Design the piston for one channel of an air-displacement pipette. There are twelve in each pipette, so 36,000 are needed a year. Depths are from the underside of the crossbar that carries it, at the lowest point of its travel.
- Bore: 7.5 mm H7, straight from 1.1 to 37.8 mm down. At the lowest point the piston should reach the end of it.
- Stroke: 34.2 mm upward. The seal must stay in the straight bore throughout.
- Seal: an O-ring, 4.8 mm bore and 1.5 mm cord, squeezed 10 to 20%. It must not leak along any seam.
- Crossbar: a 2.2 mm thread-forming screw comes through it on the piston's axis and reaches 4.9 mm below it.
- Bore and screw may be out of line by 0.1 mm.
- If one channel jams, the drive's 80 N falls on its piston.
- It meets water and ethanol vapour at 4 to 40 °C.

A leak shows directly as a wrong volume, so the seal's groove decides the process. I mould the piston in PEI with extra material in the groove, then turn the groove, so no parting line crosses the seal.

The groove is 4.85 mm across and 1.6 mm wide. That leaves the cord a gap of (7.5 - 4.85) / 2 = 1.325 mm, a squeeze of 12%. It starts only 0.8 mm above the piston's end. At the top of the stroke its upper edge is then still 0.1 mm inside the straight bore.

The lands are 7.2 mm across and clear the bore by 0.15 mm, so only rubber touches it.

The stem is 4.4 mm thick. It bends 0.1 mm sideways under about 0.4 N (3EI/L³ with 3,200 N/mm² and 36 mm), so the piston follows a bore that is slightly out of line. Round the 2.2 mm screw 11.4 mm² remains, and a jam gives 80 / 11.4 = 7 N/mm².

The model, in build123d:

```python
"""Piston. Screwed to the crossbar without play; the stem gives enough to follow its barrel.

z runs upward and the crossbar's underside is at WEB_Z = 52.7, so a depth in the brief is 52.7 - z.
"""

import math
from build123d import *

DRAFT = 0.6
PILOT_D = 1.8
BORE = 7.5
BORE_Z = 14.9
BARREL_TOP = 52.4
LAND, GROOVE_W, GROOVE_D, STEM_D, STEM_PILOT = 0.8, 1.6, 4.85, 4.4, 6  # the seal is squeezed 12%
GROOVE_Z = BORE_Z + LAND
WEB_Z = BARREL_TOP + 0.3


def turned(*profile):
    """The solid of revolution about z of a closed profile of (radius, z)."""
    return Solid.revolve(Face(Wire.make_polygon([(r, 0, z) for r, z in profile])), 360, Axis.Z)


def pillar(x, y, d, z0, z1, draft=DRAFT):
    """A round post or core pin along z, d across at z0 and widening toward z1."""
    length = abs(z1 - z0)
    return Solid.make_cone(d / 2, d / 2 + length * math.tan(math.radians(draft)), length, Plane((x, y, z0), x_dir=(1, 0, 0), z_dir=(0, 0, z1 - z0)))


land, groove, stem, top = BORE / 2 - 0.15, GROOVE_D / 2, STEM_D / 2, GROOVE_Z + GROOVE_W
with BuildPart() as piston:
    add(turned((0, BORE_Z), (land - 0.3, BORE_Z), (land, BORE_Z + 0.3), (land, GROOVE_Z), (groove, GROOVE_Z), (groove, top), (land, top), (land, top + LAND),
               (stem, top + LAND + 0.6), (stem, WEB_Z), (0, WEB_Z)))
    add(pillar(0, 0, PILOT_D - 0.1, WEB_Z - STEM_PILOT, WEB_Z), mode=Mode.SUBTRACT)

result = piston.part
```
